After the knife has opened a log, two side blades cut the halves into quarters. Design the side blade. It stands out level from the wedge's flank at half its height.

Datum: the knife's edge and the wedge's centre plane. The flank is a flat steel face that starts 8.4 mm off the centre plane, 30 mm behind the edge, and leans out at 26° until it ends 75 mm off, 166 mm behind the edge. The blade must start cutting after the knife does, and should reach about 100 mm from the centre plane.

If the log hangs on both blades alone, each takes 100 kN straight back. Expect grit, knots, rain and frost. Quantity: 1,200 a year, a pair per splitter.

The blade follows the knife, so its edge sits 35 mm back: the crack is open before the wood meets a second cut, and the two cutting loads don't start together.

Its inner side lies on the flank from there to the flank's end, about 145 mm. With 8 mm fillets above and below, the welds see 100,000 / (2 × 5.7 × 145) = 60 MPa in plain shear. The outer side is straight, 100 mm from the centre plane, so the blade is widest at the front, where it cuts.

I choose 10 mm wear plate of 450 HB, which can be welded and stays hard without treatment. It is laser cut, then the front edge is ground at 15° on both faces to a 0.5 mm land.

CAD program (OpenSCAD, mm):

```openscad
// Wing.

$fn = 96;

BEAM_L = 1885;
KNIFE_X = 1715;
KNIFE_T = 15;
EDGE_ANGLE = 15;  // the edge's angle is on each face
EDGE_LAND = 0.5;
KNIFE_L = BEAM_L - KNIFE_X;
CHEEK_X = 30;
CHEEK_T = 10;
CHEEK_ANGLE = 26;
CHEEK_LAND = 1;
CHEEK_L = (KNIFE_L - CHEEK_X - (CHEEK_T - CHEEK_LAND) * sin(CHEEK_ANGLE)) / cos(CHEEK_ANGLE);
WING_X = 35;
WING_SPAN = 200;
WING_T = 10;
eps = 0.01;

function along(length, angle) = length * [cos(angle), sin(angle)];

CHEEK_TIP = [CHEEK_X, KNIFE_T / 2] + along(CHEEK_LAND, 90 + CHEEK_ANGLE);
CHEEK_END = CHEEK_TIP + along(CHEEK_L, CHEEK_ANGLE);

// What the grinder takes off one face at a cutting edge.
module edge_bevel(x, thickness) {
    rise = (thickness - EDGE_LAND) / 2;
    slope = tan(EDGE_ANGLE);
    run = rise / slope;
    translate([0, WING_SPAN, 0])
        rotate([90, 0, 0])
            linear_extrude(WING_SPAN)
                polygon([
                    [x - run, -eps],
                    [x + run + eps / slope, -eps],
                    [x - eps, rise + eps * slope],
                    [x - run, rise + eps * slope]
                ]);
}

// What the grinder takes off both faces at a cutting edge.
module edge_bevels(x, thickness) {
    edge_bevel(x, thickness);
    translate([0, 0, thickness])
        mirror([0, 0, 1])
            edge_bevel(x, thickness);
}

module wing_outline() {
    root = CHEEK_TIP.y + (WING_X - CHEEK_TIP.x) * tan(CHEEK_ANGLE);
    polygon([
        [WING_X, root],
        CHEEK_END,
        [CHEEK_END.x, WING_SPAN / 2],
        [WING_X, WING_SPAN / 2]
    ]);
}

module wing() {
    difference() {
        linear_extrude(WING_T) wing_outline();
        edge_bevels(WING_X, WING_T);
    }
}

wing();
```
